The turtle's head is a tub under a lid, with a solar panel between. Design the tub, 200,000 a year. Datum: the tilt pivot.

- Lid: closes 8 mm above; its cheeks leave 34.4 mm between them and measure 37 mm over their outsides. Their lower edge climbs from 2.8 below, 4 behind, through 0.9 below, 9.2 behind, and 0.6 up, 14 behind, to 5.6 up, 18.3 behind. Round lugs, 7.4 mm across, lie on the seam 21 behind.
- Panel: 1.2 mm board, top level with the lid's seam, 28 wide, from 18.5 ahead to 15.5 behind; ears make it 33 wide from 11.4 ahead to 13 behind. Its wires leave rearward, 13.4 either side.
- Neck: a 6 mm eye, 7 wide, on the pivot; its arm leaves 35° downward to the rear, with a 6 mm wide, round-ended heel at 47° that reaches 8 mm from the pivot. The head tips 45° down and 5° up, then stops.
- Spring strip: 17.6 x 6.4 mm, between eye and panel.
- Pivot stems: one each side, 3.4 mm ribbed to 3.7 at the outer wall, 3.0 at the neck.
- Eyes: 3.0 mm pegs ribbed to 3.3, in front, 8 either side, 0.4 up.

A finger on the lid brings 240 N mm onto the stops.

So many neighbours in one small shell call for a moulding. I use ABS with 1.5 mm walls. The pivot holes and the eye holes lie across the mould's opening, so it needs three slides.

Between the lid's cheeks the tub is 34.2 mm wide. Under their rear edges a band brings it out flush with them; the band's rear ends are solid, about 2.8 mm thick, and may show sink marks, so they should be thinned from inside to 1.5 mm. The panel lies in a recess 1.3 mm deep, and its ears sit in notches right through the walls, so the lid traps it. Two notches at the rear pass its wires.

In the middle a tunnel takes the neck, 7.3 mm wide at its top and 7.5 at the bottom. It is open at the top, where the spring strip lies between its side walls and a small wall behind. The tunnel's ends are the tilt stops: its front wall meets the heel at 45°, and its sloping roof meets the arm at 5° up. The heel bears almost 5 mm below the pivot, so 240 N mm becomes about 50 N at the foot of that front wall. The side walls support it, but it needs testing.

The stems' holes step from 3.6 mm outside to 3.1 at the neck.

The model, in FreeCAD:

```python
"""Lower head. The tub that carries the panel and the eyes; the pivot is the origin."""

from math import radians, tan
import FreeCAD as App
import Part
from FreeCAD import Vector

HOLE = 3.2                  # the eyes' holes
PLAY = 0.2                  # running fits
SLIP = 0.1                  # small clearances: round the stems at the neck, and under the panel
JOURNAL = HOLE - PLAY
LEAD = 0.3                  # lead-in chamfer
DEEP_DRAFT = 0.6            # degrees, on the walls
NECK_W = 6.0
NECK_T = 7.0
SEAM = 8.0
FRAME_T = 1.2
FRAME_Y = 18.5
BROW_X = -24.5
CHEEK = ((-11.4, 4.8), (-9.7, -2.8), (4.0, -2.8), (9.2, -0.9), (14.0, 0.6), (18.3, 5.6))
LUG_X = 21.0
LUG_R = 3.7
TUB_Y, TUB_WALL, TUB_NOSE, TUB_FRONT, TUB_BOTTOM, TUB_END, TUB_SHELF = 17.1, 1.5, -19.7, -10.5, -5.0, 17.2, 5.6
BAND_Y = TUB_Y - TUB_WALL
BAND_X, BAND_Z, BAND_END = 6.0, (-3.0, -2.25), LUG_X + 0.8
TUB_BELLY = ((3.0, TUB_BOTTOM), (9.4, -2.7), (16.0, -1.0))
TUB_FLOOR = ((2.7, TUB_BOTTOM + TUB_WALL), (8.9, -1.3), (14.6, 0.2))
TUNNEL_ROOF, HOOD_TOP, HOOD_OPEN = ((3.4, 1.8), (10.4, -2.5)), 5.4, 1.8
LEAF_X = 8.8
LEAF_W = 6.4
PANEL_X = (-18.5, 15.5)
PANEL_Y = 14.0
PANEL_TABS = (-11.4, 13.0)
PANEL_T = 1.2
PANEL_PLAY = 0.3
EYE_Y = 8.0
EYE_Z = 0.4
EAR_HOLE = 3.6
TAIL_Y, TAIL_NOTCH = 13.4, (1.6, 2.8)   # way of the panel's tails


def outline(*points):
    """A closed polygon in the xz plane, from its (x, z) corners."""
    corners = [Vector(x, 0, z) for x, z in points]
    return Part.Face(Part.makePolygon(corners + corners[:1]))


def span(x0, x1, z0, z1):
    """A rectangle between two corners."""
    return outline((x0, z0), (x1, z0), (x1, z1), (x0, z1))


def bore(d, z0, z1, low=0.0, high=0.0):
    """What a hole takes away, with a lead-in at its low or its high mouth."""
    r = d / 2
    body = Part.makeCylinder(r, z1 - z0, Vector(0, 0, z0))
    if low:
        body = body.fuse(Part.makeCone(r + low, r, low, Vector(0, 0, z0)))
    if high:
        body = body.fuse(Part.makeCone(r, r + high, high, Vector(0, 0, z1 - high)))
    return body.removeSplitter()


def drafted_slab(profile, half_width, way=-1):
    """A side profile (x, z) carried across the head: half_width at the seam, and narrower (way -1) or wider (1) below it."""
    low = SEAM - 20
    foot = half_width + way * (SEAM - low) * tan(radians(DEEP_DRAFT))
    slab = profile.translated(Vector(0, -2 * FRAME_Y, 0)).extrude(Vector(0, 4 * FRAME_Y, 0))
    section = [Vector(2 * BROW_X, y, z) for y, z in ((-half_width, SEAM), (-foot, low), (foot, low), (half_width, SEAM))]
    sides = Part.Face(Part.makePolygon(section + section[:1])).extrude(Vector(-4 * BROW_X, 0, 0))
    return slab.common(sides)


def across(solid, side):
    """A body of revolution laid along y, its z pointing outward on that side."""
    return solid.rotated(Vector(0, 0, 0), Vector(1, 0, 0), -90 * side)


lean = tan(radians(DEEP_DRAFT)) * (TUB_SHELF - TUB_BOTTOM)
w, gap = TUB_WALL, NECK_T / 2 + PLAY / 2
belly = outline((TUB_NOSE, SEAM), (TUB_NOSE + 0.1, TUB_SHELF), (TUB_FRONT, TUB_SHELF), (TUB_FRONT + lean, TUB_BOTTOM), *TUB_BELLY, (TUB_END, SEAM))
room = outline((TUB_FRONT + w, SEAM), (TUB_FRONT + w + lean, TUB_BOTTOM + w), *TUB_FLOOR, (PANEL_X[1], SEAM))
(x0, z0), (x1, z1) = TUNNEL_ROOF
front = -NECK_W / 2 - PLAY / 2
# The neck's tunnel is open at the top, where the friction leaf lies between its side walls
tunnel = outline((front, HOOD_OPEN), (front - lean, TUB_BOTTOM - 1), (x1 + 2.6, TUB_BOTTOM - 1), (x1, z1), (x0, z0))
trough = span(front - w - 1, x0 + w + 2, HOOD_OPEN, SEAM)
hood = outline((front - w, HOOD_TOP), (front - w - lean, TUB_BOTTOM + 0.5), (3, TUB_BOTTOM + 0.5), (x1 + 1.4, z1 + 1.0), (x0 + w + 1.4, z0), (x0 + w, HOOD_TOP))
stop = outline((LEAF_X + PLAY, HOOD_TOP), (LEAF_X + PLAY - lean / 2, z1 + w), (LEAF_X + PLAY + FRAME_T + lean / 2, z1 + w - 0.8), (LEAF_X + PLAY + FRAME_T, HOOD_TOP))
# shows under the rear edge of each cheek
band = outline((BAND_X, BAND_Z[0]), *TUB_BELLY[1:], (BAND_END, SEAM - LUG_R - 0.6), (BAND_END, SEAM - 2), *((x, z - 0.15) for x, z in CHEEK[:2:-1]), (BAND_X, BAND_Z[1]))
lug = Part.makeCylinder(LUG_R + 0.1, 4 * FRAME_Y, Vector(LUG_X, -2 * FRAME_Y, SEAM), Vector(0, 1, 0))
bands = drafted_slab(band, FRAME_Y).cut(lug).cut(drafted_slab(span(0, 2 * LUG_X, TUB_BOTTOM, SEAM), BAND_Y, 1))

tub = drafted_slab(belly, TUB_Y).fuse(bands).removeSplitter()
tub = tub.cut(drafted_slab(room, TUB_Y - w))
tub = tub.fuse([drafted_slab(hood, gap + w, 1), drafted_slab(stop, LEAF_W / 4, 1)]).removeSplitter()
tub = tub.cut([drafted_slab(tunnel, gap, 1), drafted_slab(trough, gap + PLAY)])

# the board's ears lie in notches right through the walls
depth = PANEL_T + SLIP
for (start, end), half in ((PANEL_X, PANEL_Y + PANEL_PLAY), (PANEL_TABS, FRAME_Y)):
    tub = tub.cut(Part.makeBox(end - start + 2 * PANEL_PLAY, 2 * half, depth, Vector(start - PANEL_PLAY, -half, SEAM - depth)))

for s in (-1, 1):
    tub = tub.cut(Part.makeBox(4, *TAIL_NOTCH, Vector(TUB_END - 3, s * TAIL_Y - TAIL_NOTCH[0] / 2, SEAM - TAIL_NOTCH[1])))
    tub = tub.cut(across(bore(EAR_HOLE, BAND_Y - 1, TUB_Y, high=LEAD), s))
    tub = tub.cut(across(bore(JOURNAL + SLIP, 0, gap + w + 0.2), s))
    eye = bore(HOLE, 0, w + 0.5, low=LEAD).rotated(Vector(0, 0, 0), Vector(0, 1, 0), 90)
    tub = tub.cut(eye.translated(Vector(TUB_FRONT, s * EYE_Y, EYE_Z)))

result = tub.removeSplitter()
Part.show(result)
```
